- This piece closes a bobbin over a ferrite yoke and sets the height of the whole wound unit in its housing. Sizes in mm from the yoke's middle, y along the yoke, z up.
- Yoke 11 wide and 4.4 high, varying 2%, between legs 11 apart; inside corners of radius 1.5.
- The lower half is a tray 12.8 wide with walls up to z=2.2. Its seat is at z=-1.2, between stops at y=±5.35.
- Over the tube goes a winding, 8.6 long and 4.6 thick with its tapes. Its wire must stay 3 or more from the ferrite along any surface.
- Above, the housing's deck has its underside at z=10. A round groove wall, radius 6.3 about y=0, z=14.7, bulges down through it. Foam pushes the unit up against the deck with 15 N.
- The housing is 24.2 wide inside. V-0, soldering nearby, up to 60 °C.
- 200,000 a year.

The deck sets the height, so the flanges themselves become the stops: they rise to z=10 and bear on its underside. Each is 1 mm thick at the foot and, with draft, 0.8 mm at the top, where its inner face is 4.4 mm off centre. The groove's wall is 4.2 mm off centre at that height, so they just pass it.

The tall flanges also insulate. The surface path from the ferrite over the top and down to the wire is 0.8 + 2.35 = 3.15 mm. Nothing is cut into them, as a slot would shorten that path.

Between them is an arch, 12.9 mm wide at its foot, that drops over the tray with 0.05 mm a side. Its sides are 0.65 mm thick and its roof 0.8 mm. The roof's underside flares up at both ends to clear the core's inside corners.

I mould it in V-0 PA6, which fills these thin sides and stands the heat of soldering nearby. Everything draws along z. The flanges are 23.8 mm wide, with their top corners rounded to 5.5 mm.

CAD program (build123d, mm):

```python
"""Upper bobbin half."""

from build123d import *

DRAFT = 0.5
WALL = 1.2
DECK_Z = 23.7
CORE_X = 11
CORE_IN = 11
LOWER_H = 14.1
YOKE = 4.4
CORE_R_IN = 1.5
PROUD = 0.7  # the lower core's ends over the deck
YOKE_Z = DECK_Z + PROUD - LOWER_H + YOKE / 2
BORE_X, BORE_Z, TUBE_T, TUBE_R = CORE_X + 0.4, YOKE + 0.3, 0.8, 0.9
BOBBIN_Y, FLANGE_T = CORE_IN - 0.4, 1
FLANGE_X = 23.8
FLANGE_R = 5.5
FLANGE_TOP = DECK_Z - WALL - YOKE_Z  # the upper flanges bear on the deck, which sets the height of the core's ends
SPLIT, LAP_T, LAP_PLAY = -1.2, 0.7, 0.1  # the upper half laps over the sides of the lower half's tray
TRAY_Y = BOBBIN_Y + 6  # the lower half's tray reaches past the flanges, between the core and the seam of the two halves


def tube_section(grow=0):
    """The bobbin's tube across the yoke, grown by what is wound on it."""
    with BuildSketch(Plane.XZ) as section:
        RectangleRounded(BORE_X + 4 * LAP_T + 2 * grow, BORE_Z + 2 * (TUBE_T + grow), TUBE_R + grow)
    return section.sketch


def bobbin_blank(end):
    """Tube and flanges, from the split up or down to a height."""
    with BuildPart() as half:
        with BuildSketch(Plane.XY.offset(SPLIT)):
            with GridLocations(0, BOBBIN_Y - FLANGE_T, 1, 2):
                Rectangle(FLANGE_X, FLANGE_T)
        extrude(amount=end - SPLIT, taper=DRAFT)
        fillet(half.edges().filter_by(Axis.Y).group_by(Axis.Z)[-1 if end > SPLIT else 0], FLANGE_R)
        extrude(tube_section(), (BOBBIN_Y - FLANGE_T) / 2, both=True)
        split(bisect_by=Plane.XY.offset(SPLIT), keep=Keep.TOP if end > SPLIT else Keep.BOTTOM)
    return half.part


def arch():
    """The room of yoke and tray in the upper half, flared for the core's inside corners."""
    with BuildPart() as room:
        with BuildSketch(Plane.XY.offset(SPLIT)):
            Rectangle(BORE_X + 2 * LAP_T + LAP_PLAY, TRAY_Y)
        extrude(amount=BORE_Z / 2 + CORE_R_IN - SPLIT, taper=DRAFT)
        with BuildSketch(Plane.YZ):
            with Locations((0, BORE_Z / 2)):
                RectangleRounded(BOBBIN_Y, LOWER_H, CORE_R_IN - 0.1, align=(Align.CENTER, Align.MIN))
        extrude(amount=BORE_X, both=True, mode=Mode.SUBTRACT)
    return room.part


with BuildPart() as half:
    add(bobbin_blank(FLANGE_TOP))
    add(arch(), mode=Mode.SUBTRACT)

result = half.part
```
